A drone carries each battery pack (170 mm wide, 101 deep, 250 high, 6.85 kg) in an open basket outside its frame, and this part is what the pack stands on and leans against, joined along its edges to a U-shaped surround 176 mm wide and 106 deep. With x outward from the back's inboard face and heights from midway between the frame's plates, the pack's underside is at −214, the upper plate's top at +36 with M5 posts at x = −21, 62 mm either side of the middle, and the lower plate's edge bears at x = 0, height −34; a key and a latch, both 36 mm wide, reach out from the frame to x = 6 and 7, the latch stands up to +40 and springs back to x = −14, and the basket is lifted 5 mm when fitted. At 3.7 g the pack pulls with 250 N; 800 a year, outdoors.

One strip of 1.9 mm 5052 sheet, laser cut and bent twice, gives floor, back and a flange that hooks over the upper plate. The pack's weight acts 74 mm outside the posts, so the back leans on the lower plate's edge with up to 250 × 74 / 70 = 264 N, and the flange's screws hold against it.

The strip is 172.2 mm wide, so it fits inside the surround and its straight edges can be welded. A 40 mm window lets key and latch through. It starts at −42, since the lower plate passes 5 mm deeper while the basket is lifted, and runs on round the upper bend to x = −14 for the latch's travel. Four windows in the back and two in the floor save mass and leave 16 mm bars at the edges and down the middle. The flange's holes are 6.6 mm for M5, because they lie beyond a bend. Small corner cuts in the floor clear the surround's bends.

The model, in CadQuery:

```python
"""Basket back."""

import math
import cadquery as cq

CLEAR = {3: 3.4, 4: 4.5, 5: 5.5, 6: 6.6}  # clearance holes
PLATE, UPPER_PLATE = 1.9, 3.04
FRAME_HALF = 33
DECK, KEEL = FRAME_HALF + UPPER_PLATE, FRAME_HALF + PLATE
BASKET_BACK_U = 379
BASKET_DEPTH = 106
BASKET_WIDE = 176
BASKET_SHEET, BASKET_BEND = 1.9, 2
BASKET_FLOOR = -216
BASKET_RIM = -86
BASKET_SCREW_U, BASKET_SCREW_HALF, BASKET_FLANGE_U, BASKET_LIFT = 358, 62, 349, 5  # a basket goes on lifted, its flange over the latch
LATCH_WINDOW = 40
LATCH_ROOM_U = 365


def span(xs, ys, radius):
    return (
        cq.Sketch()
        .rect(abs(xs[1] - xs[0]), abs(ys[1] - ys[0]))
        .vertices()
        .fillet(radius)
        .moved(cq.Location(((xs[0] + xs[1]) / 2, (ys[0] + ys[1]) / 2, 0)))
    )


BASKET_INNER = BASKET_WIDE / 2 - BASKET_SHEET
BASKET_FLOOR_END = BASKET_DEPTH - BASKET_SHEET


def basket_back_windows():
    """In the back, as (y, h)."""
    return [span((-LATCH_WINDOW / 2, LATCH_WINDOW / 2), (-KEEL - BASKET_LIFT - 2, DECK + 6), 2),
            *[span((s * 8, s * (BASKET_INNER - 16)), hs, 8) for s in (1, -1) for hs in ((BASKET_FLOOR + 18, BASKET_RIM - 44), (BASKET_RIM - 32, -KEEL - 18))]]


def basket_flange_window():
    """The latch's window goes on round the bend, as (x, y)."""
    return span((LATCH_ROOM_U - BASKET_BACK_U, 6), (-LATCH_WINDOW / 2, LATCH_WINDOW / 2), 2)


def basket_floor_windows():
    return [span((20, BASKET_DEPTH - 18), (s * 8, s * (BASKET_INNER - 16)), 8) for s in (1, -1)]


def edge_at(x, z):
    return cq.selectors.NearestToPointSelector((x, 0, z))


back = (
    cq.Workplane("XZ")
    .polyline([
        (BASKET_FLOOR_END, BASKET_FLOOR),
        (0, BASKET_FLOOR),
        (0, DECK),
        (BASKET_FLANGE_U - BASKET_BACK_U, DECK),
        (BASKET_FLANGE_U - BASKET_BACK_U, DECK + BASKET_SHEET),
        (BASKET_SHEET, DECK + BASKET_SHEET),
        (BASKET_SHEET, BASKET_FLOOR + BASKET_SHEET),
        (BASKET_FLOOR_END, BASKET_FLOOR + BASKET_SHEET),
    ])
    .close()
    .extrude(BASKET_INNER, both=True)
)
# inside and outside of the two bends
back = back.edges(edge_at(BASKET_SHEET, BASKET_FLOOR + BASKET_SHEET) + edge_at(0, DECK)).fillet(BASKET_BEND)
back = back.edges(edge_at(0, BASKET_FLOOR) + edge_at(BASKET_SHEET, DECK + BASKET_SHEET)).fillet(BASKET_BEND + BASKET_SHEET)

back = back.cut(cq.Workplane("YZ").placeSketch(*basket_back_windows()).extrude(BASKET_SHEET))

floor = cq.Workplane("XY", origin=(0, 0, BASKET_FLOOR))
back = back.cut(floor.placeSketch(*basket_floor_windows()).extrude(BASKET_SHEET))
back = back.cut(
    floor.pushPoints([(BASKET_FLOOR_END, s * BASKET_INNER) for s in (1, -1)])
    .polygon(4, 4 * math.sqrt(2))  # room for the wall's bends
    .extrude(BASKET_SHEET)
)

flange = cq.Workplane("XY", origin=(0, 0, DECK - BASKET_BEND))
back = back.cut(flange.placeSketch(basket_flange_window()).extrude(BASKET_BEND + BASKET_SHEET))
back = back.cut(
    flange.pushPoints([(BASKET_SCREW_U - BASKET_BACK_U, s * BASKET_SCREW_HALF) for s in (1, -1)])
    .circle(CLEAR[6] / 2)  # wide for M5: they lie beyond a bend
    .extrude(BASKET_BEND + BASKET_SHEET)
)

result = back
```
